A waiter robot shows its eyes as red light dots behind a dark face. This part closes the face window: guests should see the lit dots and as little as possible of what lies behind.

Sizes are from the centre of the head.
- The head is a ball of 116 mm outside radius with a 3 mm wall, and flat inside the ears at 109 mm to each side, with a round opening of 70 mm in the middle of each flat.
- The window is oval, 210 mm wide, from 65 mm above the centre to 58 mm below, widest at 22 mm above.
- The part goes in from behind and is held by the head's inside.
- The display is 160 x 64 mm, its middle 5 mm up, its face 54 mm forward.
- A bulkhead fills the head up to 19 mm forward.
- Fingerprints, wiping; 200 a year.

Lit dots have to show while the display's body stays hidden, so the sheet is dark red acrylic. It is vacuum formed to a part of a ball, less than half of one, which leaves its tool freely.

The outside radius is 112.9 mm: the head's inside less 0.1 mm for glue. The rim then lies flat against the shell, and from outside the window has one clean edge. The wall is 2.5 mm.

Above and below, the visor reaches 7 mm past the window for the bond. At the sides it runs back to 24 mm ahead of the centre, which leaves at least 7 mm of lap beside the window and still clears the bulkhead by 5 mm. It is trimmed to 108.5 mm at each side, just inside the ear flats.

At the display's upper corners the inside of the visor is about 66 mm forward, so the display stands clear by some 12 mm straight ahead, and by 7 mm at the nearest.

The model, in CadQuery:

```python
"""Visor. Bonded behind the window. The origin is the head's centre; y points up and z forward."""

import cadquery as cq

BOND = 0.1  # glue line
WALL = 3
COVER_WALL = 2.5
HEAD_R = 116
HEAD_FLAT = 109
WINDOW_Z = 22
WINDOW_UP = 43
WINDOW_DOWN = 80
VISOR_LAP, VISOR_BACK = 7, 24


def between(x, y, z):
    """A block from its three ranges."""
    return (
        cq.Workplane("XY")
        .box(x[1] - x[0], y[1] - y[0], z[1] - z[0], centered=False)
        .translate((x[0], y[0], z[0]))
    )


VISOR_R = HEAD_R - WALL - BOND

visor = (
    cq.Workplane("XY")
    .sphere(VISOR_R)
    .cut(cq.Workplane("XY").sphere(VISOR_R - COVER_WALL))
    .intersect(
        between(
            (-HEAD_FLAT + 0.5, HEAD_FLAT - 0.5),
            (WINDOW_Z - WINDOW_DOWN - VISOR_LAP, WINDOW_Z + WINDOW_UP + VISOR_LAP),
            (VISOR_BACK, 200),
        )
    )
)

result = visor
```
